Joins a gearmotor to the side plate of a tracked robot; 600 a year, dry and dusty use. Datum: shaft axis and gearhead face, z toward the plate, in mm.
- Gearhead: pilot 20 × 3; four M3 threads, 5.5 deep, on a 26 circle at 45 degrees; body 32 across between its corner lobes.
- A retaining ring on the shaft, 11 across, ends at z 4. A wheel hub 10 across reaches down to it.
- Plate: 2 thick, with a 16 hole on the axis. Its edge is only 20 above the axis, but further away to the sides and below.
- The plate's near face may lie at most 7 from the gearhead, since another motor follows behind.
- A belt's edge runs level with that near face and wanders 0.5. Its tooth tips lie at radius 23.6.
- Peak torque 1.1 N m.

The motor's screws and the plate's screws need separate circles, so the part is a stepped disc, turned from 6061-T6 and drilled. It is 47 mm across and 6 mm thick. An M3 × 10 countersunk screw then reaches 4 mm into the gearhead's 5.5 mm thread, and its head lies flush under the plate.

A recess 20 mm wide and 3.2 mm deep centres the gearhead. A 15.8 mm spigot, 1.8 mm long, centres the disc in the plate. The 12 mm bore passes retaining ring and hub.

Three M3 threads on a 38 mm circle hold it to the plate, at both sides and below. A fourth, on top at radius 19 mm, would break through the plate's edge. At peak torque each takes 1.1 / (3 × 0.019) = 19 N. A 2 mm chamfer on the plate side keeps the rim clear of the belt's teeth when the belt wanders.

The model, in FreeCAD:

```python
"""Motor disc. z = 0 takes the gearhead; the spigot enters the inner plate."""

import math
import FreeCAD as App
import Part
from FreeCAD import Vector

LEAD_IN = 0.5
CLEAR = {3: 3.4, 4: 4.5, 5: 5.5, 6: 6.6, 8: 8.4}
MOTOR_DISC_D, MOTOR_DISC_T, MOTOR_DISC_PCD = 47, 6, 38
MOTOR_DISC_RELIEF = 2  # chamfer that keeps the disc off the track's teeth
MOTOR_DISC_ANGLES = (0, 180, 270)
MOTOR_SPIGOT_D = 16
SPIGOT_L = 1.8
SPIGOT_PLAY = 0.2
MOTOR_DISC_BORE = 12
PILOT_D = 20
PILOT_L = 3
MOTOR_PCD = 26
PILOT_ROOM = PILOT_L + 0.2


def polar(radius, degrees, centre=(0, 0)):
    return centre[0] + radius * math.cos(math.radians(degrees)), centre[1] + radius * math.sin(math.radians(degrees))


def turned(*profile):
    """Half a section, as (radius, z) points, for a revolve about z."""
    points = [Vector(r, 0, z) for r, z in profile]
    return Part.Face(Part.makePolygon(points + points[:1]))


disc_r = MOTOR_DISC_D / 2
spigot_r = (MOTOR_SPIGOT_D - SPIGOT_PLAY) / 2
top = MOTOR_DISC_T + SPIGOT_L

disc = turned(
    (PILOT_D / 2 + LEAD_IN, 0),
    (disc_r - LEAD_IN, 0),
    (disc_r, LEAD_IN),
    (disc_r, MOTOR_DISC_T - MOTOR_DISC_RELIEF),
    (disc_r - MOTOR_DISC_RELIEF, MOTOR_DISC_T),
    (spigot_r, MOTOR_DISC_T),
    (spigot_r, top - LEAD_IN),
    (spigot_r - LEAD_IN, top),
    (MOTOR_DISC_BORE / 2, top),
    (MOTOR_DISC_BORE / 2, PILOT_ROOM),
    (PILOT_D / 2, PILOT_ROOM),
    (PILOT_D / 2, LEAD_IN),
).revolve(Vector(0, 0, 0), Vector(0, 0, 1), 360)

# 90 degree countersinks: as deep as their radius
sink_r = 2.24 * 3 / 2
for i in range(4):
    x, y = polar(MOTOR_PCD / 2, 45 + 90 * i)
    disc = disc.cut(Part.makeCylinder(CLEAR[3] / 2, MOTOR_DISC_T + 2, Vector(x, y, -1)))
    disc = disc.cut(Part.makeCone(0, sink_r, sink_r, Vector(x, y, MOTOR_DISC_T - sink_r)))

for a in MOTOR_DISC_ANGLES:
    x, y = polar(MOTOR_DISC_PCD / 2, a)
    disc = disc.cut(Part.makeCylinder(3 / 2, MOTOR_DISC_T + 2, Vector(x, y, -1)))

result = disc
Part.show(result)
```
